- Drives the sliding stick of a hand-worked 1:87 steam shovel, and is the pivot on which the stick's saddle swings.
- Datum: the boom's middle plane; far side positive.
- Rack on the stick: 2.4 mm wide, centred, module 0.3, 20 degrees, pitch line 1.8 mm from the shaft's axis; 29 mm of travel.
- Saddle halves: bores 1.8 mm, from 1.3 to 2.1 mm either side. Posts between them leave a radius of 2.6 mm free.
- Boom bearings: 1.8 mm bores, from -2.25 to -3.5 and from 2.25 to 3.05. Then a pocket to 4.45 holds a soft brake bush made for a smooth 1.6 mm shaft.
- Finger gear from 4.65 to 6.15, with a D hole 1.75 mm across, flat 0.575 mm from the axis. A finger pushes its rim, radius 3.3 mm, with 1 N.
- 5,000 a year, by a plastics moulder.

The rack fixes the pinion: a 1.8 mm pitch radius at module 0.3 gives 12 teeth. Their tips reach 2.1 mm, which clears the saddle's posts by 0.5 mm, and the full travel takes 2.6 turns. The teeth are 2.4 mm wide, so the saddle halves hold them with 0.1 mm at each side and keep the shaft in place.

Pinion and shaft are one polystyrene piece, because a separate pinion would have only a thin ring left round its hole. The shaft is 1.6 mm, with 0.2 mm of play in its bearings, chamfered ends and a flat for the finger gear.

With 1 N on the gear's rim, the teeth carry 3.3 / 1.8 = 1.8 N, about 10 MPa at the root. There is no clutch, so some 4 N against a stop would break a tooth.

It is drawn along its axis, which leaves no seam under the brake bush. The long end, 5 mm, has no draft and may drag.

The model, in CadQuery:

```python
"""Shipper shaft."""

from math import acos, cos, pi, radians, sin, tan
import cadquery as cq

PLAY = 0.2
RELIEF = 0.15
BACKLASH = 0.05
SHAFT_D, FLAT, LEAD_IN = 1.6, 0.3, 0.2
POCKET_L = 1.4
BOOM_OUT = 3.05
STICK_W = 2.4
CROWD_M = 0.3
CROWD_TEETH = 12
CROWD_GEAR_Y = BOOM_OUT + POCKET_L + PLAY
CROWD_GEAR_W = 1.5


def flat(y0, y1):
    """The flat on the shaft, through which the finger gear turns it."""
    return cq.Workplane("XY", origin=(0, (y0 + y1) / 2, SHAFT_D / 2 - FLAT)).box(
        SHAFT_D, y1 - y0, SHAFT_D, centered=(True, True, False)
    )


def polar(r, a):
    return r * cos(a), r * sin(a)


def gear(module, teeth):
    """Involute spur teeth of 20 degrees."""
    pitch, pressure = module * teeth / 2, radians(20)
    base, root, tip = pitch * cos(pressure), pitch - 1.25 * module, pitch + module
    radii = (root, max(base, root), pitch, tip)
    rolls = [acos(min(base / r, 1)) for r in radii]
    halves = [(pi * module / 2 - BACKLASH) / 2 / pitch + tan(pressure) - pressure - tan(a) + a for a in rolls]
    step = 2 * pi / teeth
    outline = cq.Workplane("XZ").moveTo(*polar(root, -halves[0]))
    for i in range(teeth):
        a = i * step
        rising = [polar(r, a - h) for r, h in zip(radii, halves)]
        falling = [polar(r, a + h) for r, h in zip(radii, halves)]
        outline = (
            outline.lineTo(*rising[1])
            .threePointArc(rising[2], rising[3])
            .lineTo(*falling[3])
            .threePointArc(falling[2], falling[1])
            .lineTo(*falling[0])
            .threePointArc(polar(root, a + step / 2), polar(root, a + step - halves[0]))
        )
    return outline.close()


tip = CROWD_GEAR_Y + CROWD_GEAR_W
shaft = (
    cq.Workplane("XZ", origin=(0, tip, 0))
    .circle(SHAFT_D / 2)
    .extrude(tip + BOOM_OUT + 3 * RELIEF)
    .edges("%CIRCLE")
    .chamfer(LEAD_IN)
    .cut(flat(CROWD_GEAR_Y, tip))
)
pinion = gear(CROWD_M, CROWD_TEETH).extrude(STICK_W / 2, both=True)

result = shaft.union(pinion)
```
